When a drone's carrier shuts, something has to close across each corner of the carton's ends so that the parcel cannot slide out lengthwise.

Datum: the axis of the carrier's shaft, which runs along the carton.

- Shaft: 6.35 mm in diameter, cross-drilled for a 2.5 x 12 mm spring pin 6.5 mm beyond the carton's end. The pin stands upright when shut.
- Carton: side 11 mm inboard of the axis, bottom 45 mm below it. Its end is recessed, so only the rim, 4.4 mm thick, can be touched.
- To release, the shaft turns 40 degrees, swinging the part down and outward. Nothing may then stand more than 7 mm inboard of the axis.
- Load: at a 30 degree pitch, about 10 N along the shaft.
- 48 a year, for both sides and both ends.

The release position sets the length. Shut, the arm points inboard and 42 degrees down; after 40 degrees more it hangs almost straight down. With 32 mm to the centre of a 5 mm round tip, it then reaches 32 cos 82° + 2.5 = 6.95 mm inboard, just inside the 7 allowed. Shut, the same arm reaches 26 mm inboard, 15 mm past the carton's side, so it crosses the rim safely.

I mill it from 6 mm thick 6061-T6. That leaves 3.5 mm between the finger and the carton's end, so it swings shut without scraping. The arm tapers from 7 to 5 mm, ample for 10 N.

The hub is 13 mm across, so the 12 mm pin ends inside it, and its bore is reamed to 6.38 mm. The pin's hole is drilled at 48 degrees to the arm, which stands it upright when shut. The part is symmetrical through its thickness, so one shape fits all four corners.

CAD program (OpenSCAD, mm):

```openscad
// Finger. The shaft's axis is z, and the pin lies at z = 0; the arm is drawn level along -x, not 42 degrees down as when shut.

$fn = 96;

SHAFT_D = 6.35;
HUB_D = 13;
HUB_T = 6;
HUB_BORE = SHAFT_D + 0.03;
HUB_PIN_D = 2.5;
FINGER_L = 32;
FINGER_DROP = 42;
FINGER_TIP_D = 5;
FINGER_ROOT_D = 7;
FILLET_R = 4;

// Outline of a hub with a tapered arm that ends round at tip.
module hub_arm(tip, root_d, tip_d) {
    difference() {
        offset(r = -FILLET_R) offset(delta = FILLET_R) {
            hull() {
                circle(d = root_d);
                translate(tip) circle(d = tip_d);
            }
            circle(d = HUB_D);
        }
        circle(d = HUB_BORE);
    }
}

FINGER_HOLE = 90 - FINGER_DROP;

module finger() {
    difference() {
        linear_extrude(height = HUB_T, center = true)
            hub_arm([-FINGER_L, 0], FINGER_ROOT_D, FINGER_TIP_D);
        rotate([0, 90, FINGER_HOLE])
            cylinder(d = HUB_PIN_D, h = HUB_D + 2, center = true);
    }
}

finger();
```
